Design the front half of a drone's tilting camera pod. Datum: middle of the tilt axis, x along it, y up, z toward the view.

- Bearings: fixed 5.4 mm trunnions reach in to x ±11.8. The bracket's faces are at x ±13.8.
- Rear half: meets this one at z 0, 27 × 17 mm, with holes for 1.4 mm screws at x -5, y ±5.7.
- Servo: fills x -11.6 to 0.8, y ±3.1, z -3.1 to 10.2, and must not turn in the pod. Peak torque is 30 mN·m.
- Camera: 8.5 mm square body, 6 mm deep, with a 7.6 mm lens barrel in front.
- Front plate: 20.4 × 12 × 1 mm, 2.4 mm corners, to lie flush.
- Leads: leave between x 2.2 and 9.6, at the back when the pod looks level and through its underside (-y) when it has tilted 90° to look straight down.

The pod hangs just above the ground, so keep it short. Yearly need is 60,000.

Servo and camera side by side make the shortest pod. The servo ends at x 0.8, so the lens goes to x 5.2, where the camera's body clears it by 0.15 mm.

The case is an ABS cup with 1.2 mm walls, drawn straight along the lens axis. It tapers from 27 × 17 mm at the joint to 23 × 14.6 mm at the front, z 14, which trims the corners that swing nearest the ground.

Two 1 mm ribs are forked over the servo and take its torque into the walls. The play on each side is 0.05 mm at the servo's front end, and draft widens it to 0.15 mm at the ribs' tips. Half of each 5.65 mm bearing bore lies in the rim, so the case closes round the trunnions with the rear half.

The front has a 1 mm deep recess for the plate, 0.1 mm larger all round, and a 7.8 mm lens hole. Two bosses with 1.1 mm pilots take the screws, and a notch in the lower rim gives the leads room when the pod looks straight down.

The model, in CadQuery:

```python
"""Camera front case."""

import math
import cadquery as cq

WALL = 1.2
THIN = 1.0  # hidden walls and ribs
RIB_DRAFT = 0.8
SMALL_PILOT = 1.1
SMALL_BOSS = 3.2
FIT = 0.1
POD = [(0, 13.5, 8.5, 1.6), (9, 13.2, 8.3, 3), (13.4, 12.1, 7.8, 4), (14, 11.5, 7.3, 3.6)]  # z, half width, half height, corner
FASCIA, FASCIA_R, FASCIA_Z = (-10.2, 10.2, -6, 6), 2.4, 13
LENS_X, LENS_D = 5.2, 7.6
SERVO = (-11.6, 0.8, -3.1, 3.1, -3.1, 10.2)
CASE_SCREWS, CASE_SLOT = [(-5, 5.7), (-5, -5.7)], (2.2, 9.6)
TRUNNION_D = 5.4


def slope(angle):
    return math.tan(math.radians(angle))


def rectangle(x0, x1, y0, y1, r=0, z=0):
    """A rectangle at height z, with its corners rounded if r is given."""
    sketch = cq.Sketch().rect(abs(x1 - x0), abs(y1 - y0))
    if r:
        sketch = sketch.vertices().fillet(r).reset()
    return sketch.moved(cq.Location(cq.Vector((x0 + x1) / 2, (y0 + y1) / 2, z)))


def block(x0, x1, y0, y1, root, tip, draft=RIB_DRAFT, r=0):
    """A block drawn along z, narrowing from root to tip. It has its true size at the tip."""
    (x0, x1), (y0, y1) = sorted((x0, x1)), sorted((y0, y1))
    sections = []
    for z in sorted((root, tip)):
        grow = abs(z - tip) * slope(draft)
        sections.append(rectangle(x0 - grow, x1 + grow, y0 - grow, y1 + grow, r + grow if r else 0, z))
    return cq.Workplane("XY").placeSketch(*sections).loft(ruled=True)


def pod_front(wall=0):
    rows = POD if not wall else [(-1, *POD[0][1:]), POD[1], (FASCIA_Z - wall, 12.45, 8, 3.7)]
    sections = [rectangle(wall - x, x - wall, wall - y, y - wall, r - wall, z) for z, x, y, r in rows]
    return cq.Workplane("XY").placeSketch(*sections).loft(ruled=True)


x0, x1, _, half, _, nose = SERVO
inside = cq.Workplane("XY")
for x, y in CASE_SCREWS:
    inside = inside.union(
        block(x - SMALL_BOSS / 2, x + SMALL_BOSS / 2, y - math.copysign(SMALL_BOSS / 2, y), 2 * y, FASCIA_Z, 0, r=1.2)
    )
for x in (x0 + 2, x1 - 1.8):  # forks that hold the servo
    inside = inside.union(block(x - THIN / 2, x + THIN / 2, -9, 9, FASCIA_Z, 3.2))
inside = inside.cut(block(x0 - 1, x1, -half - 0.05, half + 0.05, -1, nose + 0.05))
inside = inside.intersect(pod_front(WALL / 2))

trunnion_bore = cq.Workplane("YZ").circle((TRUNNION_D + 0.25) / 2).extrude(20, both=True)
fascia_recess = (
    cq.Workplane("XY", origin=(0, 0, FASCIA_Z))
    .rect(FASCIA[1] - FASCIA[0] + 2 * FIT, FASCIA[3] - FASCIA[2] + 2 * FIT)
    .extrude(2)
    .edges("|Z")
    .fillet(FASCIA_R + FIT)
)
lens_bore = cq.Workplane("XY", origin=(LENS_X, 0, 11)).circle((LENS_D + 0.2) / 2).extrude(4)
# The drafted, cored holes for the tapping screws, true to size 2 mm in from the mouth
pilots = (
    cq.Workplane("XY")
    .pushPoints(CASE_SCREWS)
    .circle(SMALL_PILOT / 2 + 2 * slope(RIB_DRAFT))
    .extrude(5.5, taper=RIB_DRAFT)
)

result = (
    pod_front()
    .cut(pod_front(WALL))
    .cut(trunnion_bore)
    .cut(block(*CASE_SLOT, -10, -6, -1, 1.5, 3))
    .union(inside)
    .cut(fascia_recess)
    .cut(lens_bore)
    .cut(pilots)
)
```
